We need a pin that locates a robot's tool plate each time it docks, and then carries torsion. Take the coupling face as datum.

The pin stands in an aluminium plate with a 28.01 mm bore, 30 mm deep, and an M12 thread below it down to 51 mm. In front of the face it enters a hardened bushing of 21.012 mm bore, parallel from 1.5 to 25.5 mm, with a 1 mm chamfer at its mouth. Behind the bushing is a 26 mm hole. The tool's own structure begins at 57 mm.

Play in the bushing must be 0.012 mm. The side load is 12 kN, with the faces closed. The plate may arrive 2 mm off centre and slightly tilted, 600,000 times, in dust and splashes of water. We need 600 pins a year.

The pin must guide first and carry load only when closed, so those jobs get separate lengths. A long taper runs from a rounded 14 mm tip to a 21 mm land that ends 5 mm from the face. The tip enters the 23 mm mouth from 4.5 mm off centre. A longer land would bind in a tilted plate.

The land bears over 3.5 mm: 12,000 / (21 × 3.5) = 163 MPa. That and the wear call for hardened steel, and the splashes for stainless, so I use 420. The pin is turned, induction hardened on nose and shank, and ground on land and shank in one clamping, which keeps them coaxial.

A 28 mm shank fills the bore over its full 30 mm depth and spreads the tilting load in the aluminium. The M12 stud below only holds the pin in; a 9.4 mm neck clears the start of the thread. A 4 mm hexagon socket in the tip turns it, and the tip ends 1 mm short of the tool's structure.

CAD program (build123d, mm):

```python
"""Alignment pin."""

import math
from dataclasses import dataclass
from build123d import *

def tan(degrees):
    return math.tan(math.radians(degrees))


@dataclass
class Holes:
    """A pattern of like holes, with their mouths at `at` in a face that looks along `face`."""
    name: str
    face: str
    at: list
    d: float
    depth: float  # of the full diameter
    thread: tuple = ()  # size, pitch, depth
    cbore: tuple = ()  # diameter, depth
    sink: float = 0  # diameter of a 90 degree countersink
    reamed: float = 0  # depth of the reamed part
    flat: bool = False  # flat floor in place of the drill's point
    bored: bool = False  # the counterbore is a fit
    lead: tuple = ()  # length, and angle to the axis, of the taper that leads an O-ring into the counterbore


DRILL_POINT = 140
REAM_STOCK = 0.2
LEAD_IN, BREAK = 0.5, 1  # chamfers
PIN_D, PIN_LAND, PIN_LENGTH, PIN_TIP_D, PIN_TIP_R = 21, 5, 56, 14, 4  # the land is short, so that a tool which comes in tilted does not bind
PIN_SHANK_D = 28
PIN_SHANK_L = 30
PIN_NECK_D, PIN_NECK, PIN_STUD_END = 9.4, 4, 48
PIN_STUD = 12
PIN_KEY, PIN_KEY_DEPTH = 4, 5
WAYS = {"+X": (1, 0, 0), "-X": (-1, 0, 0), "+Y": (0, 1, 0), "-Y": (0, -1, 0), "+Z": (0, 0, 1), "-Z": (0, 0, -1)}


def section(points):
    """Half of a round piece, as (radius, z) corners."""
    with BuildSketch(Plane.XZ) as half:
        with BuildLine():
            Polyline(*points, close=True)
        make_face()
    return half.sketch


class Drilled(BasePartObject):
    """One hole of a pattern, with its countersink or lead-in, counterbore, thread and drill point."""

    def __init__(self, hole):
        steps = [hole.cbore] if hole.cbore else []
        steps += [(hole.thread[0], hole.thread[2])] if hole.thread else []
        steps += [(hole.d, hole.reamed), (hole.d - REAM_STOCK, hole.depth)] if 0 < hole.reamed < hole.depth else [(hole.d, hole.depth)]
        top, angle = hole.lead or (max(hole.sink - steps[0][0], 0) / 2, 45)
        points = [(0, 0)] + ([(steps[0][0] / 2 + top * tan(angle), 0)] if top else [])
        for d, depth in steps:
            points += [(d / 2, -top), (d / 2, -depth)]
            top = depth
        points.append((0, -top - (0 if hole.flat else d / 2 / tan(DRILL_POINT / 2))))
        with BuildPart() as room:
            revolve(section(points), Axis.Z)
        super().__init__(room.part, mode=Mode.SUBTRACT)


def drill(*patterns):
    for holes in patterns:
        with Locations(*[Plane(p, z_dir=WAYS[holes.face]).location for p in holes.at]):
            Drilled(holes)


def level(z):
    return Plane.XY.offset(z)


def pin_nose():
    """From the tip's flat, round the tip, to the end of the taper."""
    return (PIN_TIP_D / 2 - PIN_TIP_R, PIN_LENGTH), (PIN_TIP_D / 2, PIN_LENGTH - PIN_TIP_R), (PIN_D / 2, PIN_LAND)


PIN_KEY_HOLE = Holes("key socket", "+Z", [(0, 0, PIN_LENGTH)], 4.1, PIN_KEY_DEPTH + 2)

tip, shoulder, foot = pin_nose()
shank_r, neck = PIN_SHANK_D / 2, -PIN_SHANK_L - PIN_NECK
with BuildPart() as pin:
    with BuildSketch(Plane.XZ):
        with BuildLine():
            RadiusArc(tip, shoulder, PIN_TIP_R)
            Polyline(shoulder, foot, (PIN_D / 2, LEAD_IN), (PIN_D / 2 + LEAD_IN, 0),
                     (shank_r, 0), (shank_r, BREAK - PIN_SHANK_L), (shank_r - BREAK, -PIN_SHANK_L), (PIN_NECK_D / 2, -PIN_SHANK_L), (PIN_NECK_D / 2, neck),
                     (PIN_STUD / 2, neck), (PIN_STUD / 2, (PIN_STUD - PIN_NECK_D) / 2 - PIN_STUD_END), (PIN_NECK_D / 2, -PIN_STUD_END), (0, -PIN_STUD_END), (0, PIN_LENGTH), tip)
        make_face()
    revolve(axis=Axis.Z)
    drill(PIN_KEY_HOLE)
    with BuildSketch(level(PIN_LENGTH)):
        RegularPolygon(PIN_KEY / 2, 6, major_radius=False)
    extrude(amount=-PIN_KEY_DEPTH, mode=Mode.SUBTRACT)

result = pin.part
```
